- Holds a NEMA 17 stepper, shaft down, in four places of a laboratory robot; 800 a year.
- Datum: the motor's axis. Pilot 22 mm across and 2 mm high; four M3 threads on a 31 mm square, 4.5 mm deep; body 42.3 mm square.
- Below are two M5 threads, 28 mm either side of the axis. In three places round posts 10 mm across stand on them. In the fourth, the part lies on a flat face with 6.5 mm pockets under the motor's screws.
- In the three places on posts, a belt runs square to the line of the M5 threads, up to 13 mm below the part. The motor must shift at least 2 mm either way along the belt to tension it.
- Load: 0.42 N m of motor torque, or 66 N of belt pull on a 20-tooth pulley of 2 mm pitch.
- Dry, indoors.

One flat plate can serve all four places, because only the support under it changes. It is laser cut from 5 mm aluminium 6061-T6 and black anodised, with no bends or threads.

A 22.3 mm hole centres the pilot, and four 3.4 mm holes take the motor's screws. At 5 mm thick, an M3 x 8 screw enters the motor by 3 mm and cannot bottom in its 4.5 mm thread.

The M5 screws pass slots 5.5 mm wide and 10.5 mm long, set along the belt. They give 2.75 mm either way, so sliding the motor tensions the belt and no separate tensioner is needed.

The slots are centred 28 mm from the axis, which keeps the M5 heads 2.6 mm clear of the motor's body. The plate measures 72 x 42 mm: it is about as wide as the motor's flange and leaves 5.25 mm of metal outside each slot.

The part in FreeCAD (millimetres):

```python
"""Motor plate."""

import FreeCAD as App
import Part
from FreeCAD import Vector

MOTOR_PLATE_T = 5
MOTOR_PLATE_POSTS = 28
SIDES = (-1, 1)
CLEARANCE = {3: 3.4, 4: 4.5, 5: 5.5, 6: 6.6}


def size(span):
    return span[1] - span[0]


def both(half):
    return -half, half


def corners(a, b):
    return [(i * a / 2, j * b / 2) for i in SIDES for j in SIDES]


NEMA17 = corners(31, 31)


def block(x, y, z, r):
    """A box with its upright edges rounded."""
    box = Part.makeBox(size(x), size(y), size(z), Vector(x[0], y[0], z[0]))
    upright = [e for e in box.Edges if e.BoundBox.ZLength > size(z) / 2]
    return box.makeFillet(r, upright)


def slots(span, centres, length, width):
    """Slots that run along y."""
    r = width / 2
    h = (length - width) / 2
    shapes = []
    for x, y in centres:
        a = Vector(x + r, y - h, span[0])
        b = Vector(x + r, y + h, span[0])
        c = Vector(x - r, y + h, span[0])
        d = Vector(x - r, y - h, span[0])
        wire = Part.Wire([
            Part.LineSegment(a, b).toShape(),
            Part.Arc(b, Vector(x, y + h + r, span[0]), c).toShape(),
            Part.LineSegment(c, d).toShape(),
            Part.Arc(d, Vector(x, y - h - r, span[0]), a).toShape(),
        ])
        shapes.append(Part.Face(wire).extrude(Vector(0, 0, size(span))))
    return shapes


def rounds(span, centres, d):
    return [Part.makeCylinder(d / 2, size(span), Vector(x, y, span[0])) for x, y in centres]


z = (0, MOTOR_PLATE_T)
plate = block(both(MOTOR_PLATE_POSTS + 8), both(21), z, 4)
cuts = rounds(z, [(0, 0)], 22.3)  # NEMA 17 pilot
cuts += rounds(z, NEMA17, CLEARANCE[3])
cuts += slots(z, [(x, 0) for x in both(MOTOR_PLATE_POSTS)], 10.5, 5.5)

result = plate.cut(cuts)
Part.show(result)
```
